The job is to press two silicone water lines into a bracket on a robot gripper, so that a tug goes no further. Datum: top of the bracket's jaw, on its centre line, at its rear face.

- Jaw: 20 mm wide, 4 mm deep, 10 mm high. It has two upright half-grooves at ±5.5 mm, each 5 mm wide and 1.5 mm deep, and a 3.4 mm screw hole on the centre line, 3 mm down.
- Screw: M3 × 40. Its thread starts 30 mm in front of the datum and is 7 mm deep.
- Lines: 4 mm outside, 2 mm bore. Each resists a 2 N tug and stays open at -0.7 bar.
- The clamp must not swing round on the screw.
- Room behind the datum, screw head included: 15 mm.
- Yearly need: 10, for use in splashes of fresh water.

With one screw in the middle, the clamp could pivot and let a line go. Two lips, 1.5 mm thick, therefore reach 1.5 mm forward over the jaw's sides, with 0.3 mm of play each.

The body is 4 mm thick. The screw then spans 34 mm before its thread and has 6 mm left to engage, 1 mm short of the thread's end.

Its half-grooves mirror the jaw's and close to ovals of 5 × 3 mm. The flat faces meet when the screw is tight, so the grooves set the squeeze on the lines, whatever the torque. Each line is flattened by 1 mm and has room to spread sideways, which keeps its bore open. The groove ends are flared by 0.3 mm.

PA12 powder printing suits ten small parts a year: no tool, and no supports to clean out of the grooves.

CAD program (CadQuery, mm):

```python
"""Hose clamp. It closes on the bracket's jaw, and two lips keep it from turning.
The brief's datum is at (0, HOSE_Y, 0); Y runs to the rear, and Z up."""

import cadquery as cq

EDGE = 0.3  # broken edges and lead-ins
ARM_T = 6
HOSE_X, HOSE_Y = 5.5, 50
GROOVE_W, GROOVE_H = 5, 3  # an oval: it flattens the line, and leaves it room to spread with its bore open
BRACKET_H = 10
JAW_W = 20
JAW_T = 4
CLAMP_LIP, CLAMP_PLAY, CLAMP_ROUND = 1.5, 0.3, 1
M3_CLEAR = 3.4


def clamp_holes():
    """The grooves for both lines, and the way of the screw between them; the top of the jaw is z = 0."""
    holes = (
        cq.Workplane("XZ")
        .center(0, -ARM_T / 2)
        .circle(M3_CLEAR / 2)
        .extrude(-HOSE_Y - JAW_T)
    )
    for x in (-HOSE_X, HOSE_X):
        groove = (
            cq.Workplane("XY", origin=(x, HOSE_Y, -BRACKET_H))
            .slot2D(GROOVE_W + 2 * EDGE, GROOVE_H + 2 * EDGE)
            .workplane(offset=EDGE)
            .slot2D(GROOVE_W, GROOVE_H)
            .workplane(offset=BRACKET_H - 2 * EDGE)
            .slot2D(GROOVE_W, GROOVE_H)
            .workplane(offset=EDGE)
            .slot2D(GROOVE_W + 2 * EDGE, GROOVE_H + 2 * EDGE)
            .loft(ruled=True)
        )
        holes = holes.union(groove)
    return holes


base = cq.Workplane("XY", origin=(0, HOSE_Y - CLAMP_LIP, 0))
jaw = base.rect(JAW_W + 2 * CLAMP_PLAY, 2 * CLAMP_LIP).extrude(-BRACKET_H)

clamp = (
    cq.Workplane("XY", origin=(0, HOSE_Y - CLAMP_LIP, -BRACKET_H))
    .box(
        JAW_W + 2 * (CLAMP_PLAY + CLAMP_LIP),
        CLAMP_LIP + JAW_T,
        BRACKET_H,
        centered=(True, False, False),
    )
    .edges("|Z and >Y")
    .fillet(CLAMP_ROUND)
    .cut(jaw)
    .cut(clamp_holes())
)

result = clamp
```
